Two openings in the lid of a ceiling-hung robot's base give a fitter access to a circuit board and a battery, and each needs a removable cover. The opening is 116 × 86 mm; around its centre the 5 mm lid has four M5 tapped holes at 132 × 102 mm, and a foam gasket lies between, held to 2 mm by spacers at the screws. The board's signal lamp must be readable with the cover shut, in a food hall that is wiped down daily. We need 200 a year.

The lamp decides the material: a clear sheet saves a separate window. Polycarbonate takes a dropped spanner better than acrylic, and a router cuts outline and holes from sheet without a mould.

The plate is 148 × 118 mm, which gives the gasket a band 16 mm wide all round the opening. The four 5.5 mm holes lie in the middle of that band, 8 mm from the edges, and the corners have an 8 mm radius about the same centres.

At 5 mm thick, with 2 mm of spacer below, an M5 × 12 screw fills the lid's 5 mm of thread and doesn't stick out into the electronics. The lid is tapped right through, and the gasket can't stop water that runs down a screw, so the screws are button head sealing screws with an O-ring under the head. The plate is flat on both sides, so it can't be fitted upside down.

The model, in CadQuery:

```python
"""Hatch. Clear, so that the board's lamp can be seen."""

import cadquery as cq

CLEAR = {3: 3.4, 4: 4.5, 5: 5.5, 6: 6.6, 8: 9.0, 10: 11.0, 12: 13.5}
HATCH_OPENING = (116, 86)
HATCH_BAND = 16
HATCH_T = 5

HATCH_SIZE = [size + 2 * HATCH_BAND for size in HATCH_OPENING]
HATCH_SCREWS = [size + HATCH_BAND for size in HATCH_OPENING]

hatch = (
    cq.Workplane("XY")
    .rect(*HATCH_SIZE)
    .extrude(HATCH_T)
    .edges("|Z")
    .fillet(HATCH_BAND / 2)
    .faces(">Z")
    .workplane(origin=(0, 0, HATCH_T))
    .rect(*HATCH_SCREWS, forConstruction=True)
    .vertices()
    .hole(CLEAR[5])
)

result = hatch
```
